Torque leaves a motor-driven elbow at both ends of its cross shaft and has to reach a printed plastic forearm. I need the link, one for each side.

Datum: the shaft's axis. The shaft ends in an 8 mm square, 4 mm long, two of its flats in line with the forearm and its corners rounded to 10 mm diameter, and the link must slide on to it from the end. A 24 mm cap and a 25 mm spacer clamp it from either side. The spacer ends 0.2 mm past the square's root, to keep the cap off the shaft's end. The forearm wall lies against the link's outer face, and M5 screws come through that wall 63 and 89 mm from the axis. There is no room for nuts behind.

Each link carries 5 Nm at the motor's peak, in both directions. A connector inside the forearm starts 96.5 mm from the axis; stay clear of it. From 20 mm off the axis on, the forearm's pocket takes a link up to 18.5 mm wide. Four a year.

The load lies in the plane of a flat bar, so I laser-cut the link from 4 mm plate, as thick as the shaft's square is long. The square hole is the hard-worked spot. The shaft's flats end 3 mm off the axis, so 5 Nm on four faces is at least 420 N a face, and the M5 threads have only 4 mm of depth. Both argue for 7075-T6.

A laser alone would leave the square too rough to fit. It cuts a pilot hole, which is then broached to 8.06 mm. A 0.5 mm chamfer on one face leads the shaft in.

Round the square the link swells to a 26 mm eye, which supports the cap and spacer fully. It then runs into an 18 mm wide bar with 13 mm fillets. At the first screw hole the bending stress is at most 5000 / 211 = 24 MPa.

The bar ends at 94.5 mm, 2 mm short of the connector.

The model, in FreeCAD:

```python
"""Strap."""

import math
import FreeCAD as App
import Part
from FreeCAD import Vector

Z = Vector(0, 0, 1)
MOUTH = 0.5
STRAP_THICK = 4
STRAP_EYE = 13
STRAP_WIDTH = 18
STRAP_LENGTH = 94.5
STRAP_SCREWS = (63, 89)
SHAFT_SQUARE = 8
STRAP_SQUARE = SHAFT_SQUARE + 0.06
STRAP_HOLES = [(Vector(x, 0, STRAP_THICK), -Z, 5, STRAP_THICK) for x in STRAP_SCREWS]


def drill(shape, bores):
    """Holes as modelled: threads at the major diameter (for M5, drill 4.2 and tap)."""
    return shape.cut([Part.makeCylinder(d / 2, depth, at, along) for at, along, d, depth in bores])


def strap_outline():
    half = STRAP_WIDTH / 2
    end = STRAP_LENGTH - half
    # centre of the fillet between the eye and the straight side
    cy = half + STRAP_EYE
    cx = math.sqrt((2 * STRAP_EYE) ** 2 - cy ** 2)
    middle = (math.atan2(-cy, -cx) - math.pi / 2) / 2
    mx = cx + STRAP_EYE * math.cos(middle)
    my = cy + STRAP_EYE * math.sin(middle)
    edges = [
        Part.Arc(Vector(cx / 2, cy / 2, 0), Vector(-STRAP_EYE, 0, 0), Vector(cx / 2, -cy / 2, 0)),
        Part.Arc(Vector(cx / 2, -cy / 2, 0), Vector(mx, -my, 0), Vector(cx, -half, 0)),
        Part.LineSegment(Vector(cx, -half, 0), Vector(end, -half, 0)),
        Part.Arc(Vector(end, -half, 0), Vector(STRAP_LENGTH, 0, 0), Vector(end, half, 0)),
        Part.LineSegment(Vector(end, half, 0), Vector(cx, half, 0)),
        Part.Arc(Vector(cx, half, 0), Vector(mx, my, 0), Vector(cx / 2, cy / 2, 0)),
    ]
    return Part.Face(Part.Wire([e.toShape() for e in edges]))


def square(side, z):
    h = side / 2
    return Part.makePolygon([Vector(-h, -h, z), Vector(h, -h, z), Vector(h, h, z), Vector(-h, h, z), Vector(-h, -h, z)])


piece = strap_outline().extrude(Z * STRAP_THICK)
piece = piece.cut(Part.makeBox(STRAP_SQUARE, STRAP_SQUARE, 3 * STRAP_THICK,
                               Vector(-STRAP_SQUARE / 2, -STRAP_SQUARE / 2, -1.5 * STRAP_THICK)))
piece = piece.cut(Part.makeLoft([square(STRAP_SQUARE + 2 * MOUTH, 0), square(STRAP_SQUARE, MOUTH)], True, True))
piece = drill(piece, STRAP_HOLES)

result = piece.removeSplitter()
Part.show(result)
```
